A dancing toy robot of 3 N gets up from the splits on two hollow legs, and this is the rear half of the left one. It turns through 51° on a fixed tube 6.9 to 7.0 mm across, in a slot that ends 5.6 mm behind the seam and leaves a radius of 13.9 mm, beside a round hip cover 25.8 mm across; its front half meets it in the seam and brings bosses for three 2.3 mm screws at (13.5, -12.6), (0.6, -31.5) and (27, -41.5), in mm outward and up from the pivot as the leg stands. It must also carry a separate foot, up to 31 mm wide and 19 mm deep to the rear where it enters the leg 48.5 mm below the pivot, by two tabs, 1.35 mm thick on either side of the seam, each with 2.15 mm holes at (12.8, -42) and (19.2, -42). In line with these holes the front half has two bosses, whose faces lie 1.4 mm in front of the seam, with holes 2.07 mm across at the mouth and 10.6 mm deep. A child may push on the foot with 30 N. Yearly need: 200,000.

The foot must not work loose, since the toy drags it over the floor at every rise. Two pegs, about 2 mm thick, stand on bosses whose faces lie 1.4 mm behind the seam. They pass both tabs and end in the front half, so the screwed leg traps the foot without glue. The ankle is cut to clear the foot by 0.2 mm, but comes that near only on the outer side: the gap is about 0.7 mm at the middle of the rear, and over 2 mm on the inner side, where the foot is narrower than the leg's hollow.

I use ABS with 2 mm walls, because this limb carries the toy and takes the child's push. The root is a drum of 13.6 mm radius and 5.3 mm depth, with a bore of 7.4 to 7.3 mm on the tube. Above the thigh the shape is cut back round the hip cover and at both upper corners, so that it clears the body through its swing.

The three screws enter from behind, with their heads in wells 1.5 mm from the seam. Everything draws toward the rear, so a plain two-part mould does it, gated on the hidden root.

CAD program (CadQuery, mm):

```python
"""Left rear leg."""

import math
import cadquery as cq

DRAFT, STEEP = 1.0, 0.6  # on walls; on ribs, bosses and pins
WALL = 2
THIN = 1.4
CLEAR, WELL, TUBE, SEAT = 2.5, 4.8, 6.8, 1.5
# rows of a lofted body: z, low x, high x, depth in front and behind, fullness in front and behind
LEG = ((-55, -3.8, 35.6, 22, 22, 2.5, 2.5), (-50, -4.7, 34, 21, 21, 2.5, 2.5), (-40, -6.5, 30.7, 19.4, 19.3, 2.4, 2.4), (-30, -8.3, 28, 18.4, 18, 2.3, 2.3),
       (-22, -9.3, 24.8, 17, 16.5, 2.3, 2.3), (-12, -9.9, 18.6, 14.5, 14, 2.3, 2.3), (2, -9.9, 12, 11, 11, 2.3, 2.3))
FOOT_X, SOLE_Z, INSTEP_Z = 16, -59.6, -45.6
FOOT = tuple((z, -half - more, half, front, rear, 2.3, 2.3) for z, half, more, front, rear in (
    (-60, 12.6, 3.5, 18, 20.4), (-58.2, 15.4, 3.5, 21, 22.2), (-55.2, 17, 3, 22.8, 22.8), (-52, 17.2, 1.5, 22.6, 21.6), (-48.5, 15.4, 0, 20.4, 19), (-44.5, 13.2, 0, 16.6, 16.4)))
RUNNER_X, RUNNER_R = -17.1, 5  # the foot is cut back on its inner side to a straight runner, on which the robot rises
ROOT_Y = 5.3
LEG_ROOT = 13.6
HIP_R = 12.9
LEG_SCREWS = ((13.5, -12.6), (0.6, -31.5), (27, -41.5))
KNEE = (8.6, -25.6)
KNEE_TILT = 12
ANKLE = ((-8, -49.4), (4, -48.2), (15, -46.6), (26, -47.8), (38, -51.6))
FOOT_PEGS, FOOT_PEG_Z, FOOT_PEG_D = (-3.2, 3.2), -42, 2
PIVOT = (0, 0)


def lean(height, angle=DRAFT):
    return abs(height) * math.tan(math.radians(angle))


def blend(rows, count):
    """Rows at even steps, on curves that pass through the given ones without overshooting."""
    steps = [math.hypot(b[0] - a[0], max(abs(v - u) for u, v in zip(a[1:5], b[1:5]))) for a, b in zip(rows, rows[1:])]
    rates = [[(v - u) / h for u, v in zip(a, b)] for a, b, h in zip(rows, rows[1:], steps)]
    slopes = [rates[0], *([2 * p * q / (p + q) if p * q > 0 else 0 for p, q in zip(a, b)] for a, b in zip(rates, rates[1:])), rates[-1]]
    out = []
    for i in range(count):
        s, k = i * sum(steps) / (count - 1), 0
        while k < len(steps) - 1 and s > steps[k]:
            s, k = s - steps[k], k + 1
        t, h = s / steps[k], steps[k]
        out.append([(1 + 2 * t) * (1 - t) ** 2 * a + t * (1 - t) ** 2 * h * p + t * t * (3 - 2 * t) * b + t * t * (t - 1) * h * q
                    for a, b, p, q in zip(rows[k], rows[k + 1], slopes[k], slopes[k + 1])])
    return out


def sunk(rows, inset):
    """The rows of the surface that lies inset below a skin."""
    rows, out = blend(rows, round(1.5 * len(rows)) + 2), []
    for k, row in enumerate(rows):
        a, b = rows[max(k - 1, 0)], rows[min(k + 1, len(rows) - 1)]
        flares = [math.atan2(way * (b[i] - a[i]), b[0] - a[0]) for i, way in ((1, -1), (2, 1), (3, 1), (4, 1))]
        rise = inset * sum(map(math.sin, flares)) / 4
        cuts = [(inset - rise * math.sin(flare)) / math.cos(flare) for flare in flares]
        out.append((row[0] + rise, row[1] + cuts[0], row[2] - cuts[1], row[3] - cuts[2], row[4] - cuts[3], *row[5:]))
    return out


def skin(rows, inset=0.0):
    """The rear side of a lofted body, with draft at the seam and running a little past it."""
    sections = []
    for z, low, high, _, depth, _, full in sunk(rows, inset):
        points = []
        for angle in range(-18, 199, 18):
            c, s = math.cos(math.radians(angle)), math.sin(math.radians(angle))
            r = (abs(c) ** full + abs(s) ** full) ** (-1 / full)
            across = (low + high) / 2 + r * c * ((high - low) / 2 - lean(depth) * r * s)
            points.append(cq.Vector(across, depth * r * s, z))
        curve = cq.Edge.makeSpline(points, parameters=[float(i) for i in range(len(points))])
        sections.append(cq.Wire.assembleEdges([curve, cq.Edge.makeLine(points[-1], points[0])]))
    return cq.Workplane(obj=cq.Solid.makeLoft(sections))


def rounded(corners, grow, least):
    """The arcs (start, middle, end) at the corners of a counterclockwise polygon (x, z, radius), grown outward."""
    points = [cq.Vector(x, z) for x, z, _ in corners]
    arcs = []
    for k, (point, corner) in enumerate(zip(points, corners)):
        u, v = (points[k - 1] - point).normalized(), (points[(k + 1) % len(points)] - point).normalized()
        convex, half, middle = math.copysign(1, v.cross(u).z), u.getAngle(v) / 2, (u + v).normalized()
        point, r = point - middle * (convex * grow / math.sin(half)), max(corner[2] + convex * grow, least if convex > 0 else 0.1)
        arc = (point + u * (r / math.tan(half)), point + middle * (r / math.sin(half) - r), point + v * (r / math.tan(half)))
        arcs.append([(p.x, p.y) for p in arc])
    return arcs


def slab(corners, y0, y1, grow=0.0, draft=DRAFT):
    """A rounded polygon drawn out from y0 to y1; it narrows by its draft, or widens by a negative one."""
    slope = lean(y1 - y0, abs(draft))
    if draft < 0:
        y0, y1, grow = y1, y0, grow + slope
    arcs = rounded(corners, grow, slope + 0.1)
    profile = cq.Workplane("XZ", origin=(0, y0, 0)).moveTo(*arcs[-1][2])
    for start, middle, end in arcs:
        profile = profile.lineTo(*start).threePointArc(middle, end)
    return profile.close().extrude(y0 - y1, taper=abs(draft))


def oblong(x, z, wide, high, r=0.3):
    return [(x + i * wide / 2, z + j * high / 2, r) for i, j in ((-1, -1), (1, -1), (1, 1), (-1, 1))]


def stepped(at, *steps):
    """A body turned about the line along y through a point (x, z), from (y, diameter) pairs."""
    points = [(0, steps[0][0]), *((d / 2, y) for y, d in steps), (0, steps[-1][0])]
    return cq.Workplane("XY", origin=(at[0], 0, at[1])).polyline(points).close().revolve(360, (0, 0, 0), (0, 1, 0))


def rod(at, y0, y1, d, draft=STEEP):
    """A boss or core pin along y: d across at its free end y0, growing by its draft toward y1."""
    return stepped(at, (y0, d), (y1, d + 2 * lean(y1 - y0, draft)))


def screw_well(at, seat, outside):
    """The well in which a screw's head bears at y = seat, and the hole for its shank."""
    return stepped(at, (seat - (SEAT + 0.2), CLEAR), (seat, CLEAR), (seat, WELL - 0.2), (outside, WELL - 0.2 + 2 * lean(outside - seat, STEEP)))


def root_drum(r, inset):
    return rod(PIVOT, ROOT_Y - inset, -3, 2 * (r - inset) - 0.2, DRAFT)


def ankle_cutter():
    """The space below the ankle's curve, scaled about its centre at the two ends for draft and gaps."""
    x0, z0 = FOOT_X, -70
    sections = []
    for y, k in ((-12, 0.99), (30, 1.03)):
        *curve, outer, inner = [(x0 + k * (x - x0), z0 + k * (z - z0)) for x, z in (*ANKLE, (ANKLE[-1][0], -80), (ANKLE[0][0], -80))]
        sections.append(cq.Workplane("XZ", origin=(0, y, 0)).spline(curve).lineTo(*outer).lineTo(*inner).close().val())
    return cq.Workplane(obj=cq.Solid.makeLoft(sections, True))


def leg_form(inset):
    # the inner corner is cut back to clear the pelvis, the outer to clear the hip
    corner = [(-16, -18.6, 0.2), (-2, -12, 0.2), (10, -0.6, 0.2), (20, -0.6, 0.2), (20, 9, 0.2), (-16, 9, 0.2)]
    return (
        skin(LEG, inset)
        .cut(rod(PIVOT, -12, 22, 2 * (HIP_R + inset) + 0.3, DRAFT))
        .cut(slab(corner, -12, 22, inset - 0.2, -DRAFT))
        .union(root_drum(LEG_ROOT, inset))
    )


def knee_groove():
    return (
        slab(oblong(0, 0, 60, 1.3), -3, 26, draft=-DRAFT)
        .rotate((0, 0, 0), (0, 1, 0), -KNEE_TILT)
        .translate((KNEE[0], 0, KNEE[1]))
        .cut(skin(LEG, 0.55))
    )


def foot_form(inset):
    """The left foot. Sole, instep and runner lean by the draft."""
    edge = [(RUNNER_X, SOLE_Z, RUNNER_R), (30, SOLE_Z, 0.3), (30, INSTEP_Z, 0.3), (RUNNER_X, INSTEP_Z, 0.3)]
    return skin(FOOT, inset).intersect(slab(edge, -12, 34, 0.15 - inset, STEEP))


def leg_half():
    """The left leg, as it stands."""
    pegs = [(FOOT_X + x, FOOT_PEG_Z) for x in FOOT_PEGS]
    half = leg_form(0).cut(knee_groove()).cut(leg_form(WALL))

    # screw bosses, the bearing tube at the root, and bosses for the foot's pegs
    inside = skin(LEG, WALL / 2)
    for at in LEG_SCREWS:
        half = half.union(rod(at, 0, 30, TUBE).intersect(inside))
    half = half.union(rod(PIVOT, 0, ROOT_Y - 0.5, TUBE + 2.8))
    for at in pegs:
        half = half.union(rod(at, THIN, 30, FOOT_PEG_D + 2).intersect(inside))

    for at in LEG_SCREWS:
        half = half.cut(screw_well(at, SEAT, 30))
    half = half.cut(stepped(PIVOT, (-1, TUBE + 0.62), (ROOT_Y - 0.3, TUBE + 0.49), (ROOT_Y + 0.1, TUBE + 1.3)))

    # all that lies beyond the seam
    half = half.cut(cq.Workplane("XY").box(300, 80, 350, centered=(True, False, False)).translate((0, -80, -100)))
    half = half.cut(ankle_cutter())
    half = half.cut(foot_form(-0.2).translate((FOOT_X, 0, 0)))

    # pegs that carry the foot
    for at in pegs:
        half = half.union(stepped(at, (-4, FOOT_PEG_D - 0.6), (-3.6, FOOT_PEG_D - 0.06), (THIN + 0.5, FOOT_PEG_D + 0.05)))
    return half


result = leg_half()
```
